Middle deck of a flooded seabed float. Positions are x, y in mm from its centre.
- Above it: four 330 mm glass spheres at (±180, ±285), centres 145 mm over its top face, each on a rubber ring of 150 mm bore and 7 mm cord.
- Ten posts above, at (±150, ±108), (±320, ±70), (0, ±335); eight legs below, at (±90, ±450), (±300, ±150). All are bolted through metal bushes with 11.9 mm sleeves.
- A 270 mm housing drops through the middle and may drift 24 mm sideways.
- M10 bolts to the shell at (±391, 120); an M8 hydrophone bolt at (0, -440); a 22 mm plug passes at (0, -230).
- The shell leaves 822 x 1,092 mm, with corners of about 271 mm radius.
- In a crane's snatch the legs pull down with 1,700 N in all, up to 800 N of it on the two legs at one end.
- Seawater, 6,000 m; 30 a year.

HDPE floats, doesn't corrode and is kind to glass, so I rout the deck from 20 mm sheet, 810 x 1,040 mm with 270 mm corners. That leaves about 6 mm to the shell at the sides.

Each sphere dips into the plate. Its rubber ring lies in a seat 164 mm across and 6 mm deep, and a 142 mm hole under it lets the glass reach down to the plate's underside without touching. The central hole is 330 mm: 30 mm round the housing, against 24 mm of drift.

The posts don't stand over the legs, so the plate bends between them. At an end, two legs pull 800 N about 115 mm from the post. The full-thickness strip between the seats, some 218 mm wide net, then sees about 6.3 MPa, which HDPE bears for the moment that a snatch lasts. The bush holes are 12 mm, and the plug's hole is 24 mm.

The part in FreeCAD (millimetres):

```python
"""Orange cradle plate."""

import FreeCAD as App
import Part
from FreeCAD import Vector

SHELL_LUG_AT = (391, 120)
PLATE_THICK = 20
O_CRADLE = (810, 1040, 270)
SHAFTWAY_D = 330
BUSH_HOLE = 12
FOAM_POST = (320, 70)
O_INNER_POST = (150, 108)
O_END_POST_Y = 335
O_END_LEG = (90, 450)
O_SIDE_LEG = (300, 150)
O_SPHERE = (180, 285)
CUSHION_SEAT_D = 164
CUSHION_SEAT = 6
SEAT_HOLE_D = 142
O_HYDROPHONE = (0, -440)
O_LEAD_HOLE = (0, -230)
PLUG_HOLE = 24  # passes a moulded plug
CLEAR = {1.6: 1.8, 2: 2.4, 3: 3.4, 4: 4.5, 5: 5.5, 6: 6.6, 8: 9, 10: 11}


def quad(x, y):
    return [(x, y), (-x, y), (-x, -y), (x, -y)]


def across(span, y=0):
    return [(span / 2, y), (-span / 2, y)]


O_POSTS = quad(*O_INNER_POST) + quad(*FOAM_POST) + [(0, O_END_POST_Y), (0, -O_END_POST_Y)]
O_LEGS = quad(*O_END_LEG) + quad(*O_SIDE_LEG)
SHELL_LUGS = across(2 * SHELL_LUG_AT[0], SHELL_LUG_AT[1])


def frame_plate(outline, thick, holes, seats):
    """An HDPE plate. holes lists (diameter, places), and seats take the spheres' cushions on one side."""
    width, length, radius = outline
    plate = Part.makeBox(width, length, thick, Vector(-width / 2, -length / 2, 0))
    corners = [e for e in plate.Edges if e.BoundBox.ZLength > thick / 2]
    plate = plate.makeFillet(radius, corners)

    cutters = []
    for d, points in [*holes, (SEAT_HOLE_D, seats)]:
        for x, y in points:
            cutters.append(Part.makeCylinder(d / 2, thick + 2, Vector(x, y, -1)))
    for x, y in seats:
        cutters.append(Part.makeCylinder(CUSHION_SEAT_D / 2, 2 * CUSHION_SEAT, Vector(x, y, thick - CUSHION_SEAT)))
    return plate.cut(cutters)


def orange_cradle():
    return dict(outline=O_CRADLE, thick=PLATE_THICK, seats=quad(*O_SPHERE),
                holes=[(SHAFTWAY_D, [(0, 0)]), (BUSH_HOLE, O_POSTS + O_LEGS), (CLEAR[10], SHELL_LUGS), (CLEAR[8], [O_HYDROPHONE]), (PLUG_HOLE, [O_LEAD_HOLE])])


result = frame_plate(**orange_cradle())
Part.show(result)
```
